Spacer between the lower and upper deck of a racing quadcopter.

- Holds the decks' inner faces 35 mm apart.
- An M3 × 6 screw enters along the axis at each end, one through a 2 mm deck and one through a 1.5 mm deck, so up to 4.5 mm of screw reaches in.
- The upper deck carries a battery that presses or pulls with 12 N at full thrust, shared by six spacers. Crashes add knocks from the side.
- Beside some of them an upright plate ends 2.7 mm from the axis.
- Every gram counts. Damp grass, -5 to 40 °C.
- Quantity: 12,000 a year.

At 2 N each the flight load is trivial; what matters is a thread that survives repeated opening, and low weight. Aluminium 6061-T6 gives both, at about a third of steel's weight.

The diameter is 5 mm, which clears the neighbouring plate by 0.2 mm and leaves 1 mm of wall round the M3 thread. It is also a bar size, so at 12,000 a year the outside needs no turning: the bar is sawn, faced to 35 mm, drilled and tapped at each end, then anodised against damp.

Threads run 6 mm deep, past the 4.5 mm that a screw can reach, and the drill goes to 7.5 mm to give the tap room. The middle 18.5 mm stays solid, which helps against side knocks. Both ends are alike, so a post can't go in upside down.

The model, in CadQuery:

```python
"""Post."""

import cadquery as cq

M3_CORE = 2.5
DRILL_POINT = 0.3  # height of a 118 degree point, in diameters
POST_D, POST_H, POST_THREAD, POST_DRILL, POST_EDGE = 5, 35, 6, 7.5, 0.2

end = [(0, POST_DRILL + DRILL_POINT * M3_CORE), (M3_CORE / 2, POST_DRILL), (M3_CORE / 2, POST_THREAD), (1.5, POST_THREAD), (1.5, 0),
       (POST_D / 2 - POST_EDGE, 0), (POST_D / 2, POST_EDGE)]

post = (
    cq.Workplane("XZ")
    .polyline(end + [(r, POST_H - z) for r, z in reversed(end)])
    .close()
    .revolve(360, (0, 0, 0), (0, 1, 0))
)

result = post
```
